Where two scissor arms cross, they turn on one 10 mm ground shoulder screw. Each arm needs its own bearing there, four per stage and 1,200 a year.

The arm is aluminium, 10 mm thick, with a 13 mm bore chamfered 0.4 mm at both ends. A gap of 1 mm has to be kept between the arms, and the same between the inner arm and the washer beside it. The bearing must fill that gap and take the rubbing, under a spring load of 30 N along the screw. Across the screw it carries about 430 N. The arms swing through 98 degrees relative to each other, slowly, a few times an hour. Any slack here is felt at the platform.

One piece can do both jobs: a barrel for the load across the screw, and a flange as spacer and thrust face. I turn it from phosphor bronze, which runs well on a ground shoulder at slow speed.

The barrel is 10 mm long, the arm's full thickness, so the pressure is 430 N over 10 x 10 mm = 4.3 MPa. At 13.04 mm outside it presses into the arm and stays put. The bore is turned to 10.03 mm, because pressing can close it by up to 0.03 mm; that leaves the arm hardly any slack.

The flange is 1 mm thick, which is the gap asked for, and 16 mm across. It stands 1.5 mm beyond the arm's bore all round, enough to seat past the 0.4 mm chamfer. The barrel's leading edge and both ends of the bore have 0.3 mm chamfers for pressing in and for the screw.

The part in build123d (millimetres):

```python
"""Centre bush."""

import math
from build123d import *

ARM_T = 10
FLANGE_T = 1
CENTRE_PIN, CENTRE_SEAT, CENTRE_FLANGE = 10, 13, 16  # bushes
PRESS = 0.04
CLOSE = 0.03  # a bush's bore closes by up to this much when it is pressed in
RING_EDGE = 0.3
POINT = math.tan(math.radians(20))  # a 140 degree drill's tip, in radii
ON_FLOOR = (Align.CENTER, Align.CENTER, Align.MIN)


def turned(outline):
    """A solid of revolution about z, from (radius, z) corners."""
    with BuildPart() as part:
        with BuildSketch(Plane.XZ):
            Polygon(*outline, align=None)
        revolve(axis=Axis.Z)
    return part.part


def hole(*steps, lead=0, point=False, out=0):
    """The room of a hole down from z = 0: (diameter, depth) steps, with a chamfer at the mouth, and a drill's point or a chamfer at the far end."""
    r = steps[0][0] / 2
    outline, top = [(0, 0), *([(r + lead, 0)] if lead else [])], lead
    for d, depth in steps:
        outline += [(d / 2, -top), (d / 2, -depth)]
        r, top = d / 2, depth
    if out:
        outline[-1:] = [(r, out - top), (r + out, -top)]
    return turned([*outline, (0, -top - point * r * POINT)])


bore = CENTRE_PIN
seat = CENTRE_SEAT
flange = CENTRE_FLANGE
length = ARM_T

with BuildPart() as bush:
    Cylinder((seat + PRESS) / 2, length, align=ON_FLOOR)
    chamfer(bush.edges().group_by(Axis.Z)[-1], RING_EDGE)
    with Locations((0, 0, -FLANGE_T)):
        Cylinder(flange / 2, FLANGE_T, align=ON_FLOOR)
    with Locations((0, 0, length)):
        add(hole((bore + CLOSE, length + FLANGE_T), lead=RING_EDGE, out=RING_EDGE), mode=Mode.SUBTRACT)

result = bush.part
```
